This piece holds a hardened ring that guides a 54 mm hole saw, and lets the user move it between two positions on a door jig by hand.

Measure depth from its outer face, which sits flush with the frame.
- Ring: 59.6 mm outside, 54.6 bore, from 0.6 to 10.6 deep. It has a locking groove, and its inner 5.5 mm is turned down to 57.0.
- Seat in the frame: oblong, 65.4 mm high at the mouth, narrowing 1 degree a side, 20 deep to the door.
- Notches above and below: 4 wide, 6 deep. They fix the position.
- Recesses at both ends, along the door: 15.6 wide, 6 deep.
- Catch: the seat flares at 55 degrees from 18.5 deep, where its radius is 32.4. Ramps 3.7 wide lead to it.

It must stay in when the jig is turned over, and take 100 N sideways from the saw. Teeth may touch only the ring. Vans reach 60 °C. We need 30,000 a year.

Moulding ABS round the ring fills its groove, so the ring can't slide out when the plastic grows in the heat. The bore behind the ring is 55.8 mm, out of the teeth's reach.

The body is 64.8 mm across with the seat's own draft, which leaves 0.3 mm a side all the way in. Keys 3.8 mm wide fix the position to 0.1 mm each way. Two wings fill the end recesses and give the fingers a grip; grooves keep their walls thin.

Behind each key a slot frees a spring arm, 12 mm wide and 1.5 thick at its root. Its barb stands 0.8 mm past the seat, so the arm strains about 1.2% on the way in. The barb's 55 degree flank stays pressed on the catch by 0.2 mm of bend, which draws the keys onto their floors. The slots' floors are rounded, because the plastic shrinks tight on the ring there. The barbs end 0.3 mm short of the door.

The part in FreeCAD (millimetres):

```python
"""Guide carrier. Its face lies at z = 0, and the wings along x."""

import FreeCAD as App
import Part
from FreeCAD import Vector
from math import atan2, hypot, pi, radians, sqrt, tan

LOCK_SAW = 54.0
SAW_PLAY = 0.6
DRAFT = 1
SLOPE = tan(radians(DRAFT))
EDGE_R = 0.6
ROOT_R = 1
PLAY = 0.3
SLIT = 1.5  # frees a spring arm
RIB_DEPTH = 20
SEAT_D = 65.4
CATCH_DEPTH, CATCH_ANGLE = 1.5, 55  # the barbs snap behind a bevel at the seat's inner edge
CATCH_IN = RIB_DEPTH - CATCH_DEPTH
CATCH_R, CATCH_RISE = SEAT_D / 2 - CATCH_IN * SLOPE, tan(radians(CATCH_ANGLE))
RING_L = 10
RING_EDGE = 0.3
LINER_NECK = (6.5, 8.5, 0.6)
LINER_STEP = (0, 5.5, 1.3)  # its back is turned down to clear the carrier's spring arms
LINER_RECESS = 0.6
LINER_SUNK = RING_L + LINER_RECESS
LINER_D, LINER_BORE = 59.6, LOCK_SAW + SAW_PLAY
LINER_RELIEF = LINER_BORE + 1.2
CARRIER_D, CARRIER_L = SEAT_D - 2 * PLAY, 18.5
KEY_W, KEY_L, KEY_TOP, KEY_PLAY = 4, 6, 35.8, 0.1
WING_W, WING_OUT = 15, 44
GROOVE_W, GROOVE_PITCH, GROOVE_DEPTH, GROOVE_IN = 2.8, 6, 3.5, 31.5
ARM_W, ARM_T, ARM_GAP, ARM_ROOT = 12, 1.5, 1.2, 6.5  # spring arm behind each key
ARM_EDGE = 0.01  # the arm's inner corners are all but sharp at its tip
SLOT_R = 0.4  # rounds the floor of each arm's slot, as the ring is shrunk tight on the liner
BARB_W, BARB_H, BARB_PRELOAD, BARB_LAND, BARB_END = 3.2, 0.8, 0.2, 0.2, 19.7
ARM_R = CARRIER_D / 2 - ARM_ROOT * SLOPE - ARM_T
BARB_CREST = CATCH_IN + (BARB_H - BARB_PRELOAD) / CATCH_RISE

ORIGIN, UP = Vector(0, 0, 0), Vector(0, 0, 1)


def polygon(points):
    """Closed wire through the points"""
    return Part.makePolygon(points + points[:1])


def arc(x, y, z, r, start, end):
    """Level arc about a centre, counterclockwise between two angles"""
    return Part.Arc(Part.Circle(Vector(x, y, z), UP, r), start, end)


def wire(curves):
    return Part.Wire([c.toShape() for c in curves])


def rounded_outline(x, y, r, z, bowed=False):
    """Outline with corners of radius r about (+-x, +-y); bowed ends follow a circle about the axis"""
    turn = atan2(y, x) if bowed else 0
    a = arc(x, y, z, r, turn, pi / 2)
    b = arc(-x, y, z, r, pi / 2, pi - turn)
    c = arc(-x, -y, z, r, pi + turn, 3 * pi / 2)
    d = arc(x, -y, z, r, 3 * pi / 2, 2 * pi - turn)
    if bowed:
        tip = hypot(x, y) + r
        left = Part.Arc(b.EndPoint, Vector(-tip, 0, z), c.StartPoint)
        right = Part.Arc(d.EndPoint, Vector(tip, 0, z), a.StartPoint)
    else:
        left = Part.LineSegment(b.EndPoint, c.StartPoint)
        right = Part.LineSegment(d.EndPoint, a.StartPoint)
    back = Part.LineSegment(a.EndPoint, b.StartPoint)
    front = Part.LineSegment(c.EndPoint, d.StartPoint)
    return wire([a, back, b, left, c, front, d, right])


def bottom_face(shape):
    return min(shape.Faces, key=lambda f: f.CenterOfMass.z)


def arm_slot():
    """Frees a spring arm from the carrier's wall, behind it and at both sides"""
    depth = CARRIER_L - ARM_ROOT
    lean = depth * SLOPE
    fan = ARM_W + 2 * (SLIT + lean)  # the slits' outer sides are radial, and leave square corners on the ring
    inside, outside = ARM_R - ARM_GAP, SEAT_D / 2 + SLIT
    root = Vector(0, 0, ARM_ROOT)
    gap = Part.makeCylinder(outside, depth, root).cut(
        Part.makeCone(inside, inside - lean, depth, root)
    )
    gap = gap.makeFillet(SLOT_R, [
        e for e in gap.Edges
        if e.CenterOfMass.z < ARM_ROOT + 0.01 and e.Curve.Radius < ARM_R
    ])

    spread = fan / 2 / ARM_R
    near, far = ARM_R / 2, 2 * ARM_R
    outlines = []
    for z, inset in ((ARM_ROOT, lean), (CARRIER_L, 0)):
        shift = inset * hypot(1, spread)
        near_x, far_x = near * spread - shift, far * spread - shift
        outlines.append(polygon([
            Vector(near_x, near, z),
            Vector(far_x, far, z),
            Vector(-far_x, far, z),
            Vector(-near_x, near, z),
        ]))
    sector = Part.makeLoft(outlines, True, True)
    sector = sector.makeFillet(SLOT_R, [
        e for e in sector.Edges
        if e.CenterOfMass.z < ARM_ROOT + 0.01 and abs(e.CenterOfMass.x) > 1
    ])

    # The arm widens towards its root, and its inner corners grow round
    arm_x, arm_back = ARM_W / 2 - lean, ARM_R + lean
    corner_x, corner_r = arm_x - ARM_EDGE, arm_back + ARM_EDGE
    corner_y = sqrt(corner_r**2 - corner_x**2)
    turn = atan2(corner_y, corner_x)
    outlines = []
    for z, r in ((ARM_ROOT, ARM_EDGE + lean), (CARRIER_L, ARM_EDGE)):
        left = arc(-corner_x, corner_y, z, r, pi, 2 * pi - turn)
        right = arc(corner_x, corner_y, z, r, pi + turn, 2 * pi)
        far_left = Vector(-corner_x - r, far, z)
        far_right = Vector(corner_x + r, far, z)
        outlines.append(wire([
            Part.LineSegment(far_right, far_left),
            Part.LineSegment(far_left, left.StartPoint),
            left,
            Part.Arc(left.EndPoint, Vector(0, corner_r - r, z), right.StartPoint),
            right,
            Part.LineSegment(right.EndPoint, far_right),
        ]))
    arm = Part.makeLoft(outlines, True, True)
    return gap.common(sector).cut(arm)


def barb():
    """Drawn unbent: its flank presses on the seat's bevel and draws the keys onto their floors"""
    crest, foot = CATCH_R + BARB_H, ARM_R + PLAY
    lead = BARB_END - BARB_CREST - BARB_LAND
    x = -BARB_W / 2
    outline = polygon([
        Vector(x, foot, BARB_CREST - (crest - foot) / CATCH_RISE),
        Vector(x, crest, BARB_CREST),
        Vector(x, crest, BARB_CREST + BARB_LAND),
        Vector(x, crest - lead, BARB_END),
        Vector(x, foot, BARB_END),
    ])
    return Part.Face(outline).extrude(Vector(BARB_W, 0, 0))


carrier = Part.makeCone(CARRIER_D / 2, CARRIER_D / 2 - CARRIER_L * SLOPE, CARRIER_L)

key_outlines = []
for z in (0, KEY_L):
    key_x, key_y = KEY_W / 2 - KEY_PLAY - z * SLOPE, KEY_TOP - z * SLOPE
    key_outlines.append(polygon([
        Vector(-key_x, -key_y, z),
        Vector(key_x, -key_y, z),
        Vector(key_x, key_y, z),
        Vector(-key_x, key_y, z),
    ]))
keys = Part.makeLoft(key_outlines, True, True)

wing_y = WING_W / 2 - ROOT_R
wing_x = sqrt((WING_OUT - ROOT_R)**2 - wing_y**2)
wings = Part.makeLoft(
    [rounded_outline(wing_x, wing_y, ROOT_R - z * SLOPE, z, bowed=True) for z in (0, KEY_L)],
    True,
    True,
)

# The wings' roots are rounded where they meet the ring
carrier = carrier.fuse(keys).fuse(wings).removeSplitter()
carrier = carrier.makeFillet(EDGE_R, [
    e for e in carrier.Edges
    if abs(e.Length - KEY_L) < 0.1 and KEY_W < abs(e.CenterOfMass.x) < CARRIER_D / 2
])

groove_r = ROOT_R + 0.2
groove_x, groove_y = WING_OUT - GROOVE_IN - groove_r, GROOVE_W / 2 - groove_r
groove = Part.makeLoft(
    [rounded_outline(groove_x, groove_y, groove_r - z * SLOPE, z) for z in (0, GROOVE_DEPTH)],
    True,
    True,
)
groove_floor = max(groove.Faces, key=lambda f: f.CenterOfMass.z)
groove = groove.makeFillet(ROOT_R, groove_floor.Edges)
for x in (-WING_OUT, WING_OUT):
    for y in (-GROOVE_PITCH / 2, GROOVE_PITCH / 2):
        carrier = carrier.cut(groove.translated(Vector(x, y, 0)))
carrier = carrier.removeSplitter()
carrier = carrier.makeFillet(RING_EDGE, bottom_face(carrier).Edges)

for angle in (0, 180):
    carrier = carrier.cut(arm_slot().rotated(ORIGIN, UP, angle))
for angle in (0, 180):
    carrier = carrier.fuse(barb().rotated(ORIGIN, UP, angle))
carrier = carrier.removeSplitter()

# The arms' roots are rounded behind and at both sides
carrier = carrier.makeFillet(SLOT_R, [
    e for e in carrier.Edges
    if abs(e.CenterOfMass.z - ARM_ROOT) < 0.01
    and abs(e.CenterOfMass.x) < ARM_W / 2 + 0.1
    and ARM_R - ARM_GAP / 2 < hypot(e.CenterOfMass.x, e.CenterOfMass.y) < ARM_R + ARM_T - 0.1
])

# The liner is moulded in a little below the face; the plastic fills its groove and laps its front chamfer
mouth, behind = LINER_D / 2 - RING_EDGE, CARRIER_L - LINER_SUNK
neck_start, neck_end, neck_depth = LINER_NECK
_, step_end, step_depth = LINER_STEP
neck_r, step_r = LINER_D / 2 - neck_depth, LINER_D / 2 - step_depth
liner_outline = polygon([
    Vector(r, 0, z)
    for r, z in [
        (0, 0),
        (mouth + LINER_RECESS * SLOPE, 0),
        (mouth, LINER_RECESS),
        (LINER_D / 2, LINER_RECESS + RING_EDGE),
        (LINER_D / 2, LINER_SUNK - neck_end),
        (neck_r, LINER_SUNK - neck_end),
        (neck_r, LINER_SUNK - neck_start),
        (LINER_D / 2, LINER_SUNK - neck_start),
        (LINER_D / 2, LINER_SUNK - step_end),
        (step_r, LINER_SUNK - step_end),
        (step_r, LINER_SUNK - RING_EDGE),
        (step_r - RING_EDGE, LINER_SUNK),
        (LINER_RELIEF / 2, LINER_SUNK),
        (LINER_RELIEF / 2 + behind * SLOPE, CARRIER_L),
        (0, CARRIER_L),
    ]
])
liner = Part.Face(liner_outline).revolve(ORIGIN, UP, 360)
carrier = carrier.cut(liner).removeSplitter()
carrier = carrier.makeFillet(RING_EDGE, [
    e for e in bottom_face(carrier).Edges
    if isinstance(e.Curve, Part.Circle) and abs(e.Curve.Radius - mouth) < 0.1
])

result = carrier
Part.show(result)
```
